- Holds the dust bag in the tower of a robot vacuum's station, and seals the space that the fan sucks on.
- Datum: the fan's axis; y to the rear, z 0 on the four screw pillars of the fan's housing, at radius 55 on the diagonals.
- Bag: 122 x 101 x 207, with a collar at the rear. Air must leave it from below too.
- Below: the fan's inlet, 46 across. A foam ring, 48 inside and 64 outside, seals the 2 mm gap round it. A foam disc filter 80.8 x 10 lies between bag and fan.
- The dust pipe enters from the rear through a 27 mm spigot at x 0, z 188. Its elbow begins at y 68.
- The tower's deck rests at z 227.7, with screws at x ±40, y -64 and x ±50, y 74. A lid presses on a 4 mm wide foam seal at z 231.5.
- Two switches, 8 mm square, sense the lid at x -34, y 76 and the bag's collar at x -26, z 166.
- With the bag out, no finger may reach the fan.
- The status lamp is glued to the tub's front at x 0, z 187. Its light guide, 9.6 wide, comes down past the flange with the tower's shell.
- Room: x ±71.8, y -70 to 104, but above z 216 only to y 84.4, for the well behind the lid's hinge. 100,000 a year.

One deep moulding does it, since each joint would be a leak on the suction side. The tub is 138 x 124 at the top and about 231 deep. Its walls are 2.5 thick and lean half a degree, which releases the core without taking much from the bag. Its rear stops at y 66, just ahead of the elbow.

A flange under the deck takes the four screws. Inside the deck's opening, a rim 4 wide rises to z 231.5 and carries the lid's seal.

The floor has eight curved slots 7.5 wide, too narrow for a 12 mm test finger. A ring 8 high grips the foam filter, and two ribs 12 high carry the bag's sides. Between them, 94 apart, the soft bag sags the 2 mm onto the foam and breathes through it. So air does leave it from below, but freely only over the foam's 51 cm² of the underside's 123.

One slide to the rear draws the holes for spigot and bag switch. ABS is stiff enough for daily use. How far the flat walls bow when the dust pipe blocks is still to be tested.

CAD program (build123d, mm):

```python
"""Bag tub, drawn in the station's frame: the brief's datum lies at x 0, y 188, z 307.1."""

import math
from build123d import *

WALL = 2.5
DRAFT, RIB_DRAFT, CORE_DRAFT = 1.0, 0.5, 0.6
ROOT_R = 1
SCREW = dict(boss=3.2, pilot=1.15, clear=1.6, depth=8.5)  # radii and hole depth for a 2.9 thread-forming screw
TOWER_Z = 179
TOWER_WALL = 2.6
TOWER_DECK_Z = 534.8
TUB_RIM_Z = 538.6
LID_SEAL = 4
RISER = (0, 273)
ELBOW_Z = 495
SPIGOT_R = 13.5
BIG_FAN = (0, 188)
BIG_FAN_LENGTH = 104
FAN_HOUSING_R = 66
FAN_RING = 8.5
BIG_FAN_Z = TOWER_Z + TOWER_WALL + FAN_RING
FAN_HOUSING_Z = BIG_FAN_Z + BIG_FAN_LENGTH + FAN_RING + WALL
TUB_Z = FAN_HOUSING_Z + 2
TUB, TUB_R = (-69, 69, 130, 254), 16
DECK_SCREWS = [(40, 124), (50, 262)]
LID_SWITCH = (-34, 264)
BAG_SWITCH = (-26, 473)
FRONT = Plane.XZ
SIDES = (1, -1)


def pair(*spots):
    """Each spot on the right, then its twin on the left."""
    return [(s * x, *rest) for x, *rest in spots for s in SIDES]


def polar(radius, angle, at=(0, 0)):
    return at[0] + radius * math.cos(math.radians(angle)), at[1] + radius * math.sin(math.radians(angle))


def disc(radius, *spots):
    return Sketch([Pos(*spot[:2]) * Face(Wire.make_circle(radius)) for spot in spots or [(0, 0)]])


def polygon(points, radius=0):
    """Corners as (x, y) or (x, y, radius)."""
    if sum(a[0] * b[1] - a[1] * b[0] for a, b in zip(points, [*points[1:], points[0]])) < 0:
        points = points[::-1]
    face = Face(Wire.make_polygon([p[:2] for p in points]))
    for p in points:
        if r := p[2] if len(p) > 2 else radius:
            face = face.fillet_2d(r, [face.vertices().sort_by_distance((*p[:2], 0))[0]])
    return Sketch([face])


def rect(x0, x1, y0, y1, radius=0, grow=0):
    (x0, x1), (y0, y1) = sorted((x0, x1)), sorted((y0, y1))
    return polygon([(x0 - grow, y0 - grow), (x1 + grow, y0 - grow), (x1 + grow, y1 + grow), (x0 - grow, y1 + grow)], radius and radius + grow)


def plate(width, length, *spots, radius=0):
    return Sketch([rect(x - width / 2, x + width / 2, y - length / 2, y + length / 2, radius).face() for x, y in spots or [(0, 0)]])


def ring(inner, outer, *spots):
    return disc(outer, *spots) - disc(inner, *spots)


def sector(inner, outer, start, end, at=(0, 0)):
    arcs = [Edge.make_three_point_arc(*(polar(r, a, at) for a in (start, (start + end) / 2, end))) for r in (inner, outer)]
    return Sketch([Face(Wire([*arcs, *(Edge.make_line(polar(inner, a, at), polar(outer, a, at)) for a in (start, end))]))])


def prism(sketch, start, end, draft=0, on=Plane.XY):
    """The sketch at level start, extruded to level end and narrowing on its way by the draft."""
    base, way, solids = on.offset(start), on.z_dir * math.copysign(1, end - start), []
    for face in sketch.faces():
        solid = Solid.extrude(base * face, way * abs(end - start))
        if draft:
            sides = [f for f in solid.faces() if abs(f.normal_at().dot(way)) < 0.5]
            solid = solid.draft(sides, Plane(base.origin, z_dir=way), draft)
        solids.append(solid)
    return Part(solids)


def turned(profile, *spots, on=Plane.XY):
    """A profile of (radius, level) revolved about each spot."""
    solid = Solid.revolve(Plane.XZ * polygon(profile).face(), 360, Axis.Z)
    solid = solid.rotate(Axis.Z, 100)
    return Part([(on.location * Pos(*spot[:2])) * solid for spot in spots or [(0, 0)]])


def pad(sketch, start, end, draft=0, on=Plane.XY):
    add(prism(sketch, start, end, draft, on))


def pocket(sketch, start, end, draft=0, on=Plane.XY):
    add(prism(sketch, start, end, draft, on), mode=Mode.SUBTRACT)


def cut(*bodies):
    add([solid for body in bodies for solid in body.solids()], mode=Mode.SUBTRACT)


def rounded(body, way, radius=ROOT_R):
    """The body with the edges of its last face along way rounded; as a pocket, it leaves fillets round its floor."""
    return body.fillet(radius, body.faces().sort_by(way)[-1].edges())


def lean(height, angle=DRAFT):
    return abs(height) * math.tan(math.radians(angle))


def bores(spots, radius, mouth, end, on=Plane.XY, lead=0.3, taper=0.0):
    """Holes with a lead-in at the mouth; a tapered one has its size halfway down."""
    way, half = math.copysign(1, end - mouth), lean(end - mouth, taper) / 2
    cut(turned([(0, mouth), (radius + half + lead, mouth), (radius + half, mouth + way * lead), (radius - half, end), (0, end)], *spots, on=on))


def pilots(spots, mouth, end, size=SCREW, on=Plane.XY):
    """Holes for thread-forming screws."""
    bores(spots, size["pilot"], mouth, end, on, taper=CORE_DRAFT)


def tub_screws():
    return [polar(FAN_HOUSING_R - 11, 45 + 90 * k, BIG_FAN) for k in range(4)]


def tub_skin(inset=0.0):
    return prism(rect(*TUB, TUB_R, -inset), TOWER_DECK_Z, TUB_Z + inset, RIB_DRAFT)


def tub_rim():
    """It rises through the tower's deck, and carries the lid's seal."""
    return rect(*TUB, TUB_R, LID_SEAL - WALL) - rect(*TUB, TUB_R, -WALL)


flange, floor = TOWER_DECK_Z - WALL, TUB_Z + WALL
with BuildPart() as tub:
    add(tub_skin())
    pad(rect(TUB[0] - 2, TUB[1] + 2, 119.5, 272, 14) - rect(-9, 9, 0, 125), flange, TOWER_DECK_Z)
    cut(rounded(tub_skin(WALL), -Axis.Z))
    pad(tub_rim(), TOWER_DECK_Z, TUB_RIM_Z, RIB_DRAFT)
    pad(disc(SCREW["boss"], *pair(*DECK_SCREWS)), flange + 1, flange - 7.5, RIB_DRAFT)
    pilots(pair(*DECK_SCREWS), TOWER_DECK_Z, TOWER_DECK_Z - SCREW["depth"])
    # the floor: a grille too fine for a finger, the filter's seat, and ribs that keep the bag off it
    pad(ring(40.2, 42, BIG_FAN), floor - 1, floor + 8, RIB_DRAFT)
    pad(plate(1.8, 96, *pair((47, 192))), floor - 1, floor + 12, RIB_DRAFT)
    pocket(Sketch([sector(r, r + 7.5, a, a + 76, BIG_FAN).face() for r in (5.5, 15) for a in range(7, 360, 90)]) + disc(SCREW["clear"], *tub_screws()), TUB_Z, floor)
    pocket(disc(SPIGOT_R + 0.1, (RISER[0], ELBOW_Z)) + plate(8.2, 8.2, BAG_SWITCH), -TUB[3] + 5, -TUB[3] - 1, on=FRONT)
    pocket(plate(8.2, 8.2, LID_SWITCH), flange, TOWER_DECK_Z)

result = tub.part
```
